- Hangs a water tank under a drone's frame. The tank must come off with four screws while this part stays on.
- Datum: centre of the frame's flat underside, y rearward.
- Frame: four M4 threads facing down at (±24, ±66).
- Tank: 112 mm wide, with upright end faces at y = −85 and y = +75. Each face has two M4 inserts at x = ±43, 47 mm below the frame. Its roof is 31 mm below the frame.
- A fuse box is bolted to the same underside: 36 mm wide over its ears, from y = −45 to y = +15, 14 mm deep. It must be open to view once the tank is off.
- Also on the underside: four M3 screw heads, 6 mm wide, at (±48, ±14), and two rubber grommets, 16 mm wide, at (±9, +34), where the batteries' cables go up into the frame.
- Load: 400 N downward in a hard landing, shared by the four inserts.
- Splashing water. Number needed: 2 a year.

Four legs folded down from a flat top reach both ends of the tank, so one piece of sheet is enough. I cut it by laser from 3 mm 5052-H32, which folds at an inside radius of 3 mm without cracking and resists water.

The front legs stand 21 mm beyond their frame screws, the rear ones 11. The front pair carries 200 N, so 200 x 21 = 4.2 N m bends the sheet across the screw holes: 29 MPa on a width of 95 mm, far below yield.

Each leg is 18 mm wide and ends 9 mm below its screw. The legs lie outside the tank's faces, so the tank goes up between them and the screws come in from front and rear, where a key reaches them. The legs stand 161 mm apart, 1 mm more than the tank's length: at just 160, a tank or a fold that is half a millimetre out can make it jam. The screws then draw in the 0.5 mm at each end.

A window of 38 x 108 mm lets the fuse box and the two cables through and leaves the box in view. Toward the middle, where little force passes, the top narrows to 76 mm, which keeps it off the four screw heads.

The part in CadQuery (millimetres):

```python
"""Hanger. Origin on its upper face, over the tank's middle; the bends have an inside radius of one thickness."""

import cadquery as cq

SIDES = (-1, 1)
M4_CLEAR = 4.5
BOX_Z = 400
PLATE_T = 2
BELLY_Z = BOX_Z - PLATE_T
SPACER_AT = (24, 66)
TANK = (112, 160)
TANK_Y = -5
HANGER_T, HANGER_LEG_X, HANGER_LEG_W, HANGER_SCREW_Z = 3, 43, 18, 351
HANGER_WAIST, HANGER_WINDOW = 38, (38, 108)
HANGER_PLAY = 0.5  # between the legs and the tank, at each end


def four(x, y):
    return [(a * x, b * y) for a in SIDES for b in SIDES]


HANGER_DROP = BELLY_Z - HANGER_SCREW_Z


def hanger_flat(reach):
    """The hanger's plan, with legs that run out to y = +-reach."""
    outer, inner, end = HANGER_LEG_X + HANGER_LEG_W / 2, HANGER_LEG_X - HANGER_LEG_W / 2, TANK[1] / 2 + HANGER_PLAY
    quarter = [(HANGER_WAIST, 34), (outer, 52), (outer, reach), (inner, reach), (inner, end - HANGER_T - 0.5)]
    half = [(x, -y) for x, y in reversed(quarter)] + quarter
    return half + [(-x, -y) for x, y in half]


end, t = TANK[1] / 2 + HANGER_PLAY, HANGER_T
depth = HANGER_DROP + HANGER_LEG_W / 2

inside = (
    cq.Workplane("XY", origin=(0, 0, -end))
    .box(2 * TANK[0], 2 * end, 2 * (end - t))
    .edges("|X")
    .fillet(t)
)
plan = cq.Workplane("XY").polyline(hanger_flat(end + t)).close().extrude(-depth)
window = (
    cq.Workplane("XY", origin=(0, -TANK_Y, 0))
    .rect(*HANGER_WINDOW)
    .extrude(-depth)
    .edges("|Z")
    .fillet(8)
)
spacer_holes = (
    cq.Workplane("XY", origin=(0, -TANK_Y, 0))
    .pushPoints(four(*SPACER_AT))
    .circle(M4_CLEAR / 2)
    .extrude(-depth)
)
leg_holes = (
    cq.Workplane("XZ")
    .pushPoints([(s * HANGER_LEG_X, -HANGER_DROP) for s in SIDES])
    .circle(M4_CLEAR / 2)
    .extrude(TANK[1], both=True)
)

hanger = (
    cq.Workplane("XY", origin=(0, 0, -end))
    .box(2 * TANK[0], 2 * (end + t), 2 * end)
    .edges("|X")
    .fillet(2 * t)
    .cut(inside)
    .intersect(plan)
    .cut(window)
    .cut(spacer_holes)
    .cut(leg_holes)
)

result = hanger
```
